A hollow, liquid-cooled fuel cell plate needs its hydrogen side. The part spreads hydrogen over one cell, roofs the coolant and carries 25 A. Measure from the plate's centre, with the lower face at z = 0; all repeats at a half turn.
- Below, the air side touches at z = 0: 20 hollow ribs at 2.6 mm pitch, a coolant plenum from x = 22.2 outward, and hydrogen tunnels ending at (31.2, 21.5) and (34.2, 16.3).
- Above, a flat frame surrounds the field: x ±36.6, y ±26.8, end wall y -7.4 to 12.6, flanks 30° off y. The part shares the frame's outline, with corners at (53.6, -32), (56.6, -29.1), (56.6, -2.5), (60, 2.5), (60, 26.6) and (53.6, 32), all rounded at 2.5 mm.
- The diffusion layer rests at z = 0.95.
- Ports start 3.6 mm outside the field and reach x = 50.8: hydrogen y 13.9 to 26.8, coolant -4.8 to 10.3, air -26.8 to -8.4.
- A 3 mm pin passes at (56.7, 10.9).
- 3 bar, 80 °C, 200,000 a year.

The diffusion layer sits at 0.95 mm. Strip of 0.35 mm therefore needs relief 0.6 mm high, and that relief can hold coolant on its back. I emboss 316L strip, then trim and pierce it.

Twenty ribs match the pitch below, so the hollows face each other and the floors between them meet flat for welding and for the current. The ribs are 46.6 mm long: each end reaches 1.1 mm over the plenum, where coolant enters.

Beyond the ribs, 58 round dimples at each end spread the hydrogen and support the cell without blocking the flow. Two slots of 0.8 x 2.2 mm at each end open over the tunnels. They lie in flat floor, so a weld can pass beside them and keep hydrogen out of the coolant.

Pressing stretches the rib profile by about 19%. Walls therefore slope at 30°, inside bends are 0.3 mm, and the pressed-out wall is taken as 0.3 mm thick. Holes of 3.2 mm clear the pins.

The part in CadQuery (millimetres):

```python
"""Anode half."""

from math import cos, radians, tan
import cadquery as cq

SHEET = 0.35
TAB_X, END_X, SIDE_Y = 60, 56.6, 32
CORNER_X, CORNER_Y, TAB_Y, STEP_Y, OUTLINE_R = 53.6, 29.1, 26.6, 2.5, 2.5
HOLE_D, HOLE_AT = 3.2, (56.7, 10.9)  # clear of the stack's insulating pins, which have the size of ISO 8734 3 m6
FIELD_X, FIELD_Y, PORT_X, WEB, PORT_R = 36.6, 26.8, 50.8, 3.6, 2.4
NOSE_Y, NOSE_W, SLANT = 2.6, 20, 30  # the field's end wall, and the angle of its two flanks
COOLANT_Y0, COOLANT_Y1 = -4.8, 10.3
FUEL, AIR = 1, -1  # the side of the coolant port on which each gas port lies
DEPTH, WALL = 0.6, 0.3  # the crests stand a little above the frame
DRAFT, BEND_R, RIB_R = 30, WALL, 0.45  # walls slope, bends have this inside radius, rib ends are rounded
RIBS, PITCH, RIB_L, RIB_W = 20, 2.6, 46.6, 1.1
DIMPLE_D, DIMPLE_X, DIMPLE_STEP = 1.1, 25.6, 3
DIMPLE_ROWS = [(-9, 9), (-7, 9), (-5, 7), (-3, 5)]  # first and last dimple of each row, in pitches
GAS_TUNNELS, GAS_PITCH, FEED_Y = 2, 6, 19
SLOT_W, SLOT_L, SLOT_IN = 0.8, 2.2, 0.2
SLAB = (150, 94, 12)  # block on which each face of a half is shaped
SHIFT = WALL * tan(radians(45 - DRAFT / 2))  # how far a crest's edge moves from the outside of the foil to its inside


def turned(points):
    return [(-x, -y) for x, y in points]


def both_ends(points):
    return points + turned(points)


def flank(side, y, out=0):
    """The point at y on a slanted flank of the field, or on the line that runs `out` beyond it."""
    along = side * (y - NOSE_Y) - NOSE_W / 2
    return FIELD_X - along * tan(radians(SLANT)) + out / cos(radians(SLANT)), y


def gas_port(side, y):
    return [flank(side, y, WEB), (PORT_X, y), (PORT_X, side * FIELD_Y), flank(side, side * FIELD_Y, WEB)]


def dimples():
    return both_ends([(DIMPLE_X + row * DIMPLE_STEP, n * PITCH)
                      for row, (first, last) in enumerate(DIMPLE_ROWS) for n in range(first, last + 1)])


OUTLINE = both_ends([(CORNER_X, -SIDE_Y), (END_X, -CORNER_Y), (END_X, -STEP_Y), (TAB_X, STEP_Y), (TAB_X, TAB_Y), (CORNER_X, SIDE_Y)])
COOLANT_PORT = [(FIELD_X + WEB, COOLANT_Y0), (PORT_X, COOLANT_Y0), (PORT_X, COOLANT_Y1), (FIELD_X + WEB, COOLANT_Y1)]
PORTS = [gas_port(FUEL, COOLANT_Y1 + WEB), COOLANT_PORT, gas_port(AIR, COOLANT_Y0 - WEB)]
PORTS += [turned(port) for port in PORTS]
HOLES = both_ends([HOLE_AT])


def base():
    """A workplane at the underside of the block from which the plate is cut."""
    return cq.Workplane("XY", origin=(0, 0, -SLAB[2] / 2))


def rounded(points, radius=PORT_R):
    """A prism on a polygon with round corners."""
    return base().polyline(points).close().extrude(SLAB[2]).edges("|Z").fillet(radius)


def pierced_plate():
    """The outline, with six ports, two locating holes and the slots of the hydrogen tunnels."""
    plate = rounded(OUTLINE, OUTLINE_R)
    for port in PORTS:
        plate = plate.cut(rounded(port))
    plate = plate.cut(base().pushPoints(HOLES).circle(HOLE_D / 2).extrude(SLAB[2]))
    slots = (
        base()
        .transformed(rotate=(0, 0, SLANT), offset=(*flank(FUEL, FEED_Y), 0))
        .center(-SLOT_IN, 0)
        .rarray(1, GAS_PITCH, 1, GAS_TUNNELS)
        .slot2D(SLOT_L, SLOT_W, 90)
        .extrude(SLAB[2])
    )
    return plate.cut(slots).cut(slots.rotate((0, 0, 0), (0, 0, 1), 180))


def level(height, inside):
    """How far from the seam a half's outer face (inside = 0) or welded face (1) lies where it is pressed out by `height`."""
    return SHEET + height - inside * (WALL if height else SHEET)


def boss(plan, root, crest, inside):
    """One face of an emboss, from its plan at the level `root` up to `crest`."""
    return (
        cq.Workplane("XY", origin=(0, 0, root))
        .placeSketch(plan)
        .extrude(crest - root, taper=DRAFT)
        .faces(">Z")
        .edges()
        .fillet(BEND_R if inside else BEND_R + WALL)
        .val()
    )


def anode_form(inside):
    """All that lies below one face of the anode half."""
    floor, crest = level(0, inside), level(DEPTH, inside)
    spread = (crest - floor) * tan(radians(DRAFT)) - inside * SHIFT  # from the plan at the crest to the foot
    rib_plan = cq.Sketch().rect(RIB_L + 2 * spread, RIB_W + 2 * spread).vertices().fillet(RIB_R + spread)
    dimple_plan = cq.Sketch().circle(DIMPLE_D / 2 + spread)
    rib = boss(rib_plan, floor, crest, inside)
    dimple = boss(dimple_plan, floor, crest, inside)

    ribs = cq.Workplane("XY").rarray(1, PITCH, 1, RIBS).eachpoint(lambda place: rib.moved(place))
    bumps = cq.Workplane("XY").pushPoints(dimples()).eachpoint(lambda place: dimple.moved(place))
    return (
        cq.Workplane("XY", origin=(0, 0, floor - SLAB[2]))
        .box(*SLAB, centered=(True, True, False))
        .union(ribs)
        .union(bumps)
        # the feet of the bosses, without the rim of the slab
        .edges(cq.selectors.BoxSelector((-TAB_X, -SIDE_Y, floor - 0.05), (TAB_X, SIDE_Y, floor + 0.05)))
        .fillet(BEND_R + WALL if inside else BEND_R)
    )


outer, welded = anode_form(inside=0), anode_form(inside=1)
result = pierced_plate().intersect(outer).cut(welded)
```
